- One of a pair of wheels that press a rubber track onto the ground under a 255 kg mower.
- Datum: the track's middle plane and the axle's axis.
- Runs on two sealed 6004 bearings (20 × 42 × 12 mm). Their outer end faces lie 29 and 57 mm from the middle plane, with a 4 mm spacer between the inner rings.
- The track's running face is 66 mm below the axis. Its guide lugs reach 25 mm from the middle plane, and its edge is at 75 mm.
- Load: 625 N, when one side of the machine rests on a single pair.
- Turns at about 200 rpm at 5 km/h.
- Mud, grit, wet grass, frost in storage.
- 2,400 a year.

At 2,400 a year a mould pays, and glass-filled nylon doesn't rust in wet grass. The disc is 132 mm across with a 24 mm wide rim, and its hub is 28 mm long to hold both bearings.

The walls are about 4 mm thick, so that they cool evenly. The outer side is closed, which leaves mud no pockets there. Twelve ribs on the inner side tie rim, web and hub together, and ribs, rim and hub have 1° of draft or more along the mould's opening.

A moulded bore would be tapered and not round enough for a bearing. Both seats are therefore turned afterwards to 41.92 mm, for a press fit. A 4 mm rib between them locates the bearings. At 625 N the seats carry about 0.6 MPa.

Nylon swells as it takes up water, though. Outdoors a disc that was turned dry grows by about 0.2%, which is 0.08 mm at the seats and undoes the press fit. The discs must therefore be soaked to about 3% water before their seats are turned.

The part in CadQuery (millimetres):

```python
"""Roller disc. z runs outward along the axle, from the disc's inner end at 0, which lies 29 mm from the track's middle plane."""

import math
import cadquery as cq


def tan(a): return math.tan(math.radians(a))


ROLLER_R = 66
DISC_W = 24
DISC_HUB = 28
DISC_WALL = 4
DISC_RIBS = 12
WHEEL_BEARING = (20, 42, 12, 27.2)
BEARING_Z = (WHEEL_BEARING[2], DISC_HUB - WHEEL_BEARING[2])  # each disc runs on two bearings, which seat on a rib between these heights

DISC_BOSS, DISC_EYE, DISC_DRAFT, DISC_SEAT = 36, 37, 1, WHEEL_BEARING[1] - 0.08


def disc_seat():
    """Profile of a disc's bore: a seat from each end, and the rib between them."""
    half = [(DISC_SEAT + 1.2, 0), (DISC_SEAT, 1), (DISC_SEAT, BEARING_Z[0]), (DISC_EYE, BEARING_Z[0])]
    return half + [(d, DISC_HUB - z) for d, z in half[::-1]]


r = ROLLER_R

w, lean, seat, web = DISC_WALL, tan(DISC_DRAFT), DISC_SEAT / 2, DISC_W - 5
face = [(r, 0), (r - (DISC_W - 1.5) * lean, DISC_W - 1.5), (r - 2, DISC_W), (r - 12, DISC_W), (r - 15, web), (DISC_BOSS + 2, web),
        (DISC_BOSS, DISC_HUB - 1), (DISC_BOSS - 1, DISC_HUB)]
hub = [(d / 2, z) for d, z in disc_seat()[::-1]] + [(seat + 3.6, 0), (seat + 4.1, DISC_HUB - w)]
back = [(DISC_BOSS - 3.5, DISC_HUB - w), (DISC_BOSS - 1.5, web - w), (r - 13, web - w), (r - 10, DISC_W - w), (r - w - (DISC_W - w) * lean, DISC_W - w),
        (r - w + 0.4, 0)]
disc = cq.Workplane("XZ").polyline(face + hub + back).close().revolve(360, (0, 0), (0, 1))

side = (
    cq.Workplane("XZ")
    .polyline([(seat + 2, 2), (r - 2.5, 2), (r - 2.5, DISC_W - 2), (r - 11, DISC_W - 2), (r - 14, web - 2), (DISC_BOSS, web - 2),
               (DISC_BOSS - 2, DISC_W), (DISC_BOSS - 2, DISC_HUB - 2), (seat + 2, DISC_HUB - 2)])
    .close()
    .extrude(3, both=True)
)
rib = (
    cq.Workplane("YZ")
    .polyline([(-1.2, 0), (1.2, 0), (1.2 + DISC_W * lean, DISC_W), (-1.2 - DISC_W * lean, DISC_W)])
    .close()
    .extrude(r)
    .intersect(side)
)
for i in range(DISC_RIBS):
    disc = disc.union(rib.rotate((0, 0, 0), (0, 0, 1), i * 360 / DISC_RIBS))

result = disc
```
